A robot's drive wheel slides onto a 20 mm axle and is held there by one M8 cap screw in the axle's end. This part passes the screw's force to the wheel. Taking the outer face of the hub's boss as datum, the axle stops 1 mm inside it. The boss has a 20 mm bore with a 0.5 mm chamfer and a 6 mm keyway that reaches 12.8 mm from the axis; lightening holes begin 27.5 mm from the axis. The screw's head is 13 mm across and is tightened to about 8 kN. In a tight turn the floor pulls the wheel outward with some 200 N. The robot's side panel is 20 mm outboard. Make 400 a year, for indoor use.

The screw's head is smaller than the hub's bore, so the part must bridge from one to the other without dishing. Clamping decides its strength; the 200 N from the floor hardly counts.

With 8 kN acting over a lever of about 5 mm, from under the head to the edge of the bore, the ring sees 8,000 × 5 / 2π = 6.4 N m. At 4 mm thick that averages about 207 MPa across the section, which C45 bears; the edge of the screw's hole sees about twice that and may yield a little. At 2 mm the average would be four times as much, and the whole ring would yield.

An outside diameter of 32 mm covers the keyway, which ends 12.8 mm out, and keeps the key in. It also stays well inside the lightening holes. The 9 mm hole is normal clearance for M8.

It is turned and parted off from 35 mm bar. All edges have a 0.3 mm chamfer, and the ring is blackened against rust.

The model, in CadQuery:

```python
"""End washer."""

import cadquery as cq

CLEAR = {2.5: 2.9, 3: 3.4, 4: 4.5, 5: 5.5, 6: 6.6, 8: 9}
WASHER_D, WASHER_T = 32, 4

outer = WASHER_D
bore = CLEAR[8]
length = WASHER_T
chamfer = 0.3

result = (
    cq.Workplane("XY")
    .circle(outer / 2)
    .circle(bore / 2)
    .extrude(length)
    .faces("<Z or >Z")
    .edges()
    .chamfer(chamfer)
)
```
